Inside a polisher's battery, five cells of 18.4 mm diameter lie side by side at 19 mm pitch and must stay pressed against a carrier above them, without rattle, while the tool shakes at up to 3,050 orbits a minute. Below the cells' lowest lines there is a gap of 1.1 mm to the flat floor of the shell, free between two ribs about 38 mm apart; cell diameter and mouldings both vary by a few tenths. One piece per battery makes 60,000 a year, and it must go in quickly by hand.

The gap varies, so a hard spacer would either rattle or strain the shell. A soft layer, thicker than the gap, takes up the difference. I use self-adhesive foam tape 1.6 mm thick. Under each cell it is squeezed to 1.1 mm, about a third, so half a millimetre of squeeze is there to absorb a thin cell or a deep floor.

One strip of 36 × 90 mm serves all five cells. It fits between the ribs with about 1 mm a side, which leaves room for careless placing. The outer cells touch the floor side 38 mm from the middle, and the strip reaches 45 mm, so they are pressed as well as the inner ones.

A steel-rule die cuts it from the roll. The corners are rounded to 2 mm, so they are less easily lifted when the cells go in.

The model, in OpenSCAD:

```openscad
// Cell pad.

$fn = 96;

cell_pad = [36, 90];
cell_pad_t = 1.6;
corner_r = 2;

linear_extrude(cell_pad_t)
    offset(r = corner_r)
        offset(delta = -corner_r)
            square(cell_pad, center = true);
```
